A robot's wheel needs a body that holds its bearings, carries its tyre and takes its drive. Twelve a year.

From the wheel's inner face, z = 0:

- Two bearings, 6 × 13 × 5 mm, at z = 4 to 9 and 12.1 to 17.1, with a 3.1 mm spacer between their inner rings.
- A fixed boss, 13 mm across, reaches in to z = 2.5, with a 12 mm flange on to z = 3.5.
- An M5 lock nut, 8 mm over flats, sits at z = 17.1 to 23.3 and is tightened with a socket.
- A herringbone pinion, module 1.75, 17 teeth, 35° helix, at z = 0.4 to 8.6, is 30.07 mm away and turns at wheel speed.
- A soft tyre, 37 mm across, at z = 10 to 26, is moulded straight onto the part. The mould must shut on the part, clear of any teeth.

Loads: a 150 N landing at z = 18, and 0.22 N m of drive.

Gear, bearing housing and tyre drum become one piece of PA12. Printing makes the herringbone teeth without cutters; only the two bearing seats are bored afterwards, to 12.92 mm for a press fit.

The gear has 17 teeth and is 9 mm wide, so it covers the pinion with 0.4 mm to spare each side. Behind it a 1 mm disc, 34 mm across, gives the tyre's mould a face to shut on.

The drum is 25.6 mm across, with ten ribs, 2.4 mm wide, that key the tyre against turning. It ends 1.2 mm short of the tyre's edge, so rubber covers its end, but for a 0.5 mm land on which the mould shuts.

If drum and ribs ran straight to that end, only the rubber's bond to the nylon, which is not to be relied on, would keep the tyre from sliding off outward. So a groove 3 mm wide, at z = 14 to 17, cuts through the ten ribs and 0.2 mm into the drum, for the tyre to fill. Even 150 N sideways shears the rubber in it at only 150 / (10 × 2.4 × 3) = 2.1 MPa.

Inside, a 14.6 mm recess clears the fixed boss, and a 3.1 mm shoulder keeps the outer rings apart. A 22 mm recess takes nut and socket. The landing loads the outer bearing with 150 × 11.5 / 8.1 = 213 N, or 213 / (13 × 5) = 3.3 MPa on the nylon.

The model, in CadQuery:

```python
"""Wheel core."""

import cadquery as cq
from math import acos, cos, degrees, pi, radians, sin, tan


def polar(radius, angle):
    return radius * cos(radians(angle)), radius * sin(radians(angle))


LEAD_IN = 0.3
WHEEL_BEARING, WHEEL_PRESS = (6, 13, 5, 8.2), 0.08  # 686
WHEEL_SPACER_H = 3.1
WHEEL_SINK, WHEEL_SINK_R = 4, 7.3  # the fixed boss reaches into the gear
WHEEL_HUB = WHEEL_SINK + 2 * WHEEL_BEARING[2] + WHEEL_SPACER_H
MODULE = 1.75
TEETH = 17
HELIX = 35
BACKLASH = 0.15
GEAR_W = 9
DISC_R, DISC_T = 17, 1  # closes the tyre's mould behind the teeth
TYRE_W = 16
RECESS_R = 11
DRUM_R = 12.8
TYRE_LIP = 1.2
TYRE_Z = GEAR_W + DISC_T
KEYS, KEY_W, KEY_R = 10, 2.4, 14.8  # ribs that key the tyre
GROOVE_Z, GROOVE_W, GROOVE_R = 14, 3, DRUM_R - 0.2  # through the ribs: the tyre fills it and can't slide off


def turned(*corners):
    """Half a section revolved about Z, from (radius, z) corners."""
    return cq.Workplane("XZ").polyline(corners).close().revolve(360, (0, 0, 0), (0, 1, 0))


def herringbone(width, hand):
    """Involute teeth of 20 degrees, from z = 0 to width; a tooth's apex points along +X."""
    pitch_r = MODULE * TEETH / 2
    base, root, tip = pitch_r * cos(radians(20)), pitch_r - 1.25 * MODULE, pitch_r + MODULE

    def half(r):
        pressure = acos(base / max(r, base))
        return degrees((pi * MODULE / 2 - BACKLASH) / 2 / pitch_r + tan(radians(20)) - radians(20) - tan(pressure) + pressure)

    teeth = cq.Workplane("XY", origin=(0, 0, width / 2)).moveTo(*polar(root, -half(root)))
    for k in range(TEETH):
        at = k * 360 / TEETH
        if k > 0:
            teeth = teeth.lineTo(*polar(root, at - half(root)))
        teeth = (
            teeth.lineTo(*polar(base, at - half(base)))
            .threePointArc(polar(pitch_r, at - half(pitch_r)), polar(tip, at - half(tip)))
            .lineTo(*polar(tip, at + half(tip)))
            .threePointArc(polar(pitch_r, at + half(pitch_r)), polar(base, at + half(base)))
            .lineTo(*polar(root, at + half(root)))
        )
    twist = hand * degrees(width / 2 * tan(radians(HELIX)) / pitch_r)
    upper = teeth.close().twistExtrude(width / 2, twist)
    return upper.union(upper.mirror("XY", (0, 0, width / 2)))


def ribbed_drum(height):
    return (
        cq.Workplane("XY", origin=(0, 0, TYRE_Z))
        .circle(DRUM_R)
        .extrude(height)
        .union(
            cq.Workplane("XY", origin=(0, 0, TYRE_Z))
            .polarArray((RECESS_R + KEY_R) / 2, 0, 360, KEYS)
            .rect(KEY_R - RECESS_R, KEY_W)
            .extrude(height)
        )
    )


seat, width = (WHEEL_BEARING[1] - WHEEL_PRESS) / 2, WHEEL_BEARING[2]
bore = turned((0, 0), (WHEEL_SINK_R, 0), (WHEEL_SINK_R, WHEEL_SINK), (seat + LEAD_IN, WHEEL_SINK), (seat, WHEEL_SINK + LEAD_IN), (seat, WHEEL_SINK + width),
              (seat - 1, WHEEL_SINK + width), (seat - 1, WHEEL_HUB - width), (seat, WHEEL_HUB - width), (seat, WHEEL_HUB - LEAD_IN), (seat + LEAD_IN, WHEEL_HUB),
              (RECESS_R, WHEEL_HUB), (RECESS_R, TYRE_Z + TYRE_W), (0, TYRE_Z + TYRE_W))
groove = turned((GROOVE_R, GROOVE_Z), (DISC_R, GROOVE_Z), (DISC_R, GROOVE_Z + GROOVE_W), (GROOVE_R, GROOVE_Z + GROOVE_W))
disc = cq.Workplane("XY", origin=(0, 0, GEAR_W)).circle(DISC_R).extrude(DISC_T)

result = (
    herringbone(GEAR_W, 1)
    .union(disc)
    .union(ribbed_drum(TYRE_W - TYRE_LIP))
    .cut(groove)
    .cut(bore)
)
```
